- Stiffens the right-angled corner between a robot gripper's upright back plate and its level beam, both of 15 mm mild steel.
- Datum: the corner line, with x forward along the beam and z up the plate.
- One stands each side of the middle, centred 68 mm from it. The beam is 190 mm wide at the plate and widens to 680 at x = 55; the plate rises at least 130 mm there.
- The two plates are also welded to each other along the corner.
- Screw heads on the plate reach 51 mm from the middle and need a key.
- Sliding jaws come in to 82 mm from the middle, from x = 35 forward. The rear carriages under them come in to 77 mm, from x = 53.5 forward and from 16.5 mm above the beam; from x = 63 forward they reach down to 3 mm above it.
- Load: if the jaw tips are blocked, the wrist drive puts 2,240 N m on the corner, either way.
- Coolant mist.
- 1,600 a year.

On its own, the beam's 190 × 15 mm section has a modulus of 7.1 cm³. With 2,240 N m it would see 314 MPa and yield. Two ribs 10 mm thick and 90 high raise the modulus to about 56 cm³ and bring the stress at the corner down to 40 MPa; near their low ends it still comes close to yield.

Each rib runs 62 mm along the beam and 90 up the plate, with a sloping edge between. At 10 mm thick it keeps 12 mm from the screw heads, 9 mm from the closed jaws and 4 mm from their rear carriages.

The inner corner is cut off by 10 × 10 mm, so the rib clears the weld that joins the two plates. Both tips end in 12 mm flats instead of points, which would burn away when welded.

It is laser cut from S235 plate, the same weldable steel as its neighbours. There are no holes or bends, and the same blank serves both sides.

The part in build123d (millimetres):

```python
"""Gusset, drawn lying flat from the corner line: x forward along the beam, y up the plate, z = 0 in the middle of its thickness."""

from types import SimpleNamespace as Sizes
from build123d import *

UP = Rot(0, 0, 0)


def up(height):
    return Pos(0, 0, height)


GRIP = Sizes(adapter=42, drop=12, plate=15, jaw=14, beam_top=-42.5, seat=-44, beam_half=340, rails=(142, 357), rail=680, rail_pitch=60, carriages=(195, 275), travel=80, opening=20,
             middle=249, lift=64, bracket=215, gussets=68, gusset=10, bolts=42)


def outline(points, plane=Plane.XY):
    """A sketch through corners (u, v) or (u, v, radius)."""
    if sum(a[0] * b[1] - a[1] * b[0] for a, b in zip(points, points[1:] + points[:1])) < 0:
        points = points[::-1]
    with BuildSketch(plane) as sketch:
        Polygon(*[p[:2] for p in points], align=None)
        for u, v, radius in (p for p in points if len(p) > 2 and p[2]):
            fillet(sketch.vertices().sort_by_distance((u, v, 0))[0], radius)
    return sketch.sketch


def slab(points, z0, z1, at=UP, taper=0, mode=Mode.ADD):
    extrude(outline(points, Plane(at * up(z0))), z1 - z0, taper=taper, mode=mode)


with BuildPart() as gusset:
    slab([(0, 10), (10, 0), (62, 0), (62, 12), (12, 90), (0, 90)], -GRIP.gusset / 2, GRIP.gusset / 2)

result = gusset.part
```
